Eight of these carry the food in a turning grill basket and close both of its ends, which makes 400,000 a year at no more than 9 g each. With x from the basket's middle and z from its underside, each rests on four 2 mm stainless cross wires centred at z = 1 mm and x = ±52.5 and ±95.5 mm, and is welded outside a 2.5 mm rim wire centred at x = ±102.5 mm and z = 45.5 mm; the middle four also carry a plate on their outer faces at z = 16 and 32 mm. All welds sink 0.3 mm, one piece may carry 2.5 N of food in mid-span, and it meets 230 °C air, fat and the dishwasher.

One wire can do both jobs if it is bent as a U: the floor run lies on the cross wires and the two legs stand outside the rim. That saves a joint at each floor corner.

The longest free span is 105 mm. With 2.5 N in its middle the moment is 66 N·mm, or 84 MPa in 2 mm wire, which even annealed 304 stands. The wire is about 293 mm long and weighs 7.3 g; at 2.5 mm it would weigh 11.4 g and miss the limit.

The weld sink puts the floor run's middle at z = 2.7 mm and the legs at x = ±104.45 mm. The legs are upright, so a flat plate meets them squarely. Their tips stop 0.5 mm above the rim's middle and are chamfered 0.3 mm. Both bends have a 3 mm radius to the middle of the wire, so one bender setting cuts and forms the piece from coil.

The model, in FreeCAD:

```python
"""Long wire."""

import math

import FreeCAD as App
import Part
from FreeCAD import Vector

FRAME_D = 2.5  # rim and lid frame
WIRE_D = 2  # floor, walls and the lid's grid
SETDOWN = 0.3  # resistance welding melts crossed pieces this far into each other; they are drawn overlapping
BEND_R = 3  # all bend radii are to the middle of the wire
OVERHANG = 1  # of a wire's end past its last weld; half of it at the rim
END_CHAMFER = 0.3
RIM_X = 102.5
RIM_Z = 45.5
TIP_Z = RIM_Z + OVERHANG / 2
CROSS_Z = WIRE_D / 2
FLOOR_Z = CROSS_Z + WIRE_D - SETDOWN
ON_RIM = (WIRE_D + FRAME_D) / 2 - SETDOWN
END_X = RIM_X + ON_RIM


def bend(start, end, side):
    """Quarter bend between the floor and the upright on the given side (1 or -1)."""
    d = BEND_R * math.sqrt(0.5)
    middle = Vector(side * (END_X - BEND_R + d), 0, FLOOR_Z + BEND_R - d)
    return Part.Arc(start, middle, end).toShape()


p1 = Vector(END_X, 0, TIP_Z)
p2 = Vector(END_X, 0, FLOOR_Z + BEND_R)
p3 = Vector(END_X - BEND_R, 0, FLOOR_Z)
p4 = Vector(-END_X + BEND_R, 0, FLOOR_Z)
p5 = Vector(-END_X, 0, FLOOR_Z + BEND_R)
p6 = Vector(-END_X, 0, TIP_Z)

path = Part.Wire([
    Part.LineSegment(p1, p2).toShape(),
    bend(p2, p3, 1),
    Part.LineSegment(p3, p4).toShape(),
    bend(p4, p5, -1),
    Part.LineSegment(p5, p6).toShape(),
])

profile = Part.Wire(Part.Circle(p1, Vector(0, 0, 1), WIRE_D / 2).toShape())
wire = path.makePipeShell([profile], True, False)
end_edges = [e for f in wire.Faces if isinstance(f.Surface, Part.Plane) for e in f.Edges]
wire = wire.makeChamfer(END_CHAMFER, end_edges)

result = wire
Part.show(result)
```
